Background: a toothed lever in a prosthetic hand must be held against opening, yet freed by a light push under load. Positions are (x, z) in mm from this part's pivot.

- Pivot: a 4.95 mm stud; 2.7 mm between its head and the frame plate.
- Toothed lever: axis at (-31, 9), 2 mm thick, module 0.3, pitch radius 26.4 mm, 25 degree flanks. The gap to enter lies at -30.7 degrees from that axis. When held, the lever pushes anticlockwise with up to 200 N.
- Release: a 3 mm pin pressed in at (-6.5, -25) is pushed 3.4 mm towards +x. A light spring pulls it back.
- A 5 mm shaft passes at (-7, -17) and must stay clear.
- Sweat, some grease; 300 a year.

The nose sits 9.4 mm from the stud and the release pin 25.8 mm, so a light push frees a heavy load. The short side works as a strut in compression. The loaded flank's push passes about 6 degrees to one side of the stud, and that draws the nose further in.

The nose reaches 0.5 mm into the gap. On a 2 mm lever that is about 1.1 mm² of flank, or some 200 MPa at 200 N, on an edge that also clicks over every tooth. So the part is of hardened 420, 2.5 mm thick to cover the lever's width. It is laser-cut soft with stock on the nose, then hardened; bores and nose faces are ground afterwards.

The pin's 3.4 mm turns the pawl 7.5 degrees and lifts the nose about 1 mm, well out of the teeth. The tail is hollowed around the shaft, 0.7 mm clear.

The part in CadQuery (millimetres):

```python
"""Pawl. A strut between the teeth and its stud; its long tail lets a finger lift it under load.

The solid's origin is its pivot, and its y is the brief's z. The three PIVOT points below are measured from the hand's own origin.
"""

import math
import cadquery as cq

PAWL_T = 2.5
LEVER_PIVOT = cq.Vector(-10, 54)
PAWL_PIVOT = cq.Vector(21, 45)
TAB_PIVOT = cq.Vector(14, 28)
MODULE, TEETH, PRESSURE_ANGLE, NOSE_TOOTH, NOSE_DEPTH, NOSE_GAP = 0.3, 176, 25, -15, 0.5, 0.03  # the load draws the nose in by 6 degrees
PAWL_HUB_R, PAWL_PIN_R, PAWL_PIN_ANGLE, PAWL_EYE_R, PAWL_ELBOW = 4.3, 8, -86.5, 3, (cq.Vector(17.6, 24), 2.8)
PAWL_D = 5
STUD_D = 5
PIN_D = 3


def polar(r, angle):
    return cq.Vector(r * math.cos(math.radians(angle)), r * math.sin(math.radians(angle)))


def bearing(v):
    return math.degrees(math.atan2(v.y, v.x))


SECTOR_R, TOOTH_PITCH = MODULE * TEETH / 2, 360 / TEETH
TIP_R = SECTOR_R + MODULE
NOSE_ANGLE = NOSE_TOOTH * TOOTH_PITCH
VEE_R = SECTOR_R - math.pi * MODULE / 4 / math.tan(math.radians(PRESSURE_ANGLE))  # where the two flanks of a gap would meet
PAWL_PIN = TAB_PIVOT + polar(PAWL_PIN_R, PAWL_PIN_ANGLE)


def belt(*circles):
    """The outline of a belt laid anticlockwise round circles (centre, radius); it passes those of negative radius on the other side."""
    runs = []
    for (a, ra), (b, rb) in zip(circles, circles[1:] + circles[:1]):
        out = polar(1, bearing(b - a) - math.degrees(math.acos((ra - rb) / (b - a).Length)))
        runs.append((a + out * ra, b + out * rb))
    start = runs[0][0]
    outline = cq.Workplane("XY").moveTo(start.x, start.y)
    for (_, q), (r, _) in zip(runs, runs[1:] + runs[:1]):
        outline = outline.lineTo(q.x, q.y)
        if (r - q).Length > 1e-6:
            outline = outline.tangentArcPoint((r.x, r.y), relative=False)
    return outline.close()


PAWL_BORES = [(cq.Vector(0, 0), STUD_D), (PAWL_PIN - PAWL_PIVOT, PIN_D)]


def vee(angle, side, r, apex):
    """The point at that height on a flank of the tooth gap at that angle."""
    return polar(apex, angle) + polar((r - apex) / math.cos(math.radians(PRESSURE_ANGLE)), angle + side * PRESSURE_ANGLE)


def pawl_nose():
    """From the pawl's pivot: the face that rides over the teeth, the tip, and the face that takes the load."""
    apex = VEE_R + NOSE_GAP / math.sin(math.radians(PRESSURE_ANGLE))
    return [
        LEVER_PIVOT - PAWL_PIVOT + vee(NOSE_ANGLE, side, TIP_R + rise, apex)
        for side, rise in ((1, 0.6), (1, -NOSE_DEPTH), (-1, -NOSE_DEPTH), (-1, 2))
    ]


elbow, elbow_r = PAWL_ELBOW
pawl = belt(
    (cq.Vector(0, 0), PAWL_HUB_R),
    (TAB_PIVOT - PAWL_PIVOT, -PAWL_D / 2 - 0.7),
    (PAWL_PIN - PAWL_PIVOT, PAWL_EYE_R),
    (elbow - PAWL_PIVOT, elbow_r),
).extrude(PAWL_T)

nose = pawl_nose()
nose += [cq.Vector(0, nose[-1].y), polar(PAWL_HUB_R - 1, 150)]
pawl = pawl.union(cq.Workplane("XY").polyline([(p.x, p.y) for p in nose]).close().extrude(PAWL_T))

for centre, d in PAWL_BORES:
    pawl = pawl.cut(cq.Workplane("XY").moveTo(centre.x, centre.y).circle(d / 2).extrude(PAWL_T))

result = pawl
```
